This piece holds a drone's propeller down on its hub. The propeller's root is a flat disc, 28 mm across, and lift pulls it upward with up to 34 N. In its middle a 6 mm shaft end stands 1.8 mm above the root.

Two M3 button-head screws, with heads 5.7 mm across, pass through this piece and the root into the hub. On anticlockwise propellers they are 9.5 mm either side of the axis, on clockwise ones 8.5. We want to stock one piece for both. It must press on the root all round, spin without imbalance and stand outdoor use. The yearly need is 4,000.

With only 34 N to hold, shared by two screws, a flat washer will do: 26 mm across and 1.5 mm thick, cut by laser from 5052-H32. It needs no bending and no tool of its own.

The two screw spacings differ by 1 mm a side. Instead of two versions, I cut two radial slots, 5 x 3.2 mm, centred 9 mm from the axis. They take an M3 screw at either spacing, and the button heads still bear on both sides of the slot. The propeller's position comes from the hub, so the play in the slots does no harm.

A 6.5 mm hole clears the shaft's end. The shape is the same on both sides of the axis, which keeps it balanced, and it can't be fitted upside down.

The model, in build123d:

```python
"""Hub cap."""

from math import radians, tan
from build123d import *

HUB_PIN_D = 6
HUB_CAP_D = 26
HUB_CAP_T = 1.5
ROOT_SCREW_X = {1: 9.5, -1: 8.5}
CUT = Mode.SUBTRACT
CENTRE = [(0, 0)]


def stadium(length, width, at=(0, 0), turn=0):
    with BuildSketch() as sketch:
        with Locations(at):
            SlotOverall(length, width, rotation=turn)
    return sketch.sketch


def across(axis, at):
    """The sketch plane square to an axis: (y, z) on X, (x, z) on Y, (x, y) on Z, or a plane's own."""
    return Plane.XZ.offset(-at) if axis == "Y" else {"X": Plane.YZ, "Z": Plane.XY}[axis].offset(at) if isinstance(axis, str) else axis.offset(at)


def pad(axis, sketch, start, end, mode=Mode.ADD, taper=0):
    """Extrudes a sketch along an axis from start to end."""
    way = (across(axis, end).origin - across(axis, start).origin).normalized()
    return extrude(across(axis, start) * sketch, abs(end - start), dir=way, taper=taper, mode=mode)


def pins(axis, centres, d, start, end, mode=Mode.ADD, taper=0):
    """Round bosses, d across at start, that narrow by the taper toward end."""
    way = across(axis, end).origin - across(axis, start).origin
    feet = [Plane(across(axis, start).from_local_coords(c), z_dir=way) for c in centres]
    tip = d / 2 - way.length * tan(radians(taper))
    solids = [Solid.make_cone(d / 2, tip, way.length, foot) if taper else Solid.make_cylinder(d / 2, way.length, foot) for foot in feet]
    return add(solids, mode=mode)


def holes(axis, centres, d, start, end, taper=0):
    return pins(axis, centres, d, start, end, CUT, taper)


def tube(d, bore, start, end):
    with BuildPart() as part:
        pins("Z", CENTRE, d, start, end)
        holes("Z", CENTRE, bore, start, end)
    return part.part


near, far = sorted(ROOT_SCREW_X.values())
with BuildPart() as cap:
    add(tube(HUB_CAP_D, HUB_PIN_D + 0.5, 0, HUB_CAP_T))
    for side in (-1, 1):
        pad("Z", stadium(far - near + 4, 3.2, (side * (near + far) / 2, 0)), 0, HUB_CAP_T, CUT)

result = cap.part
```
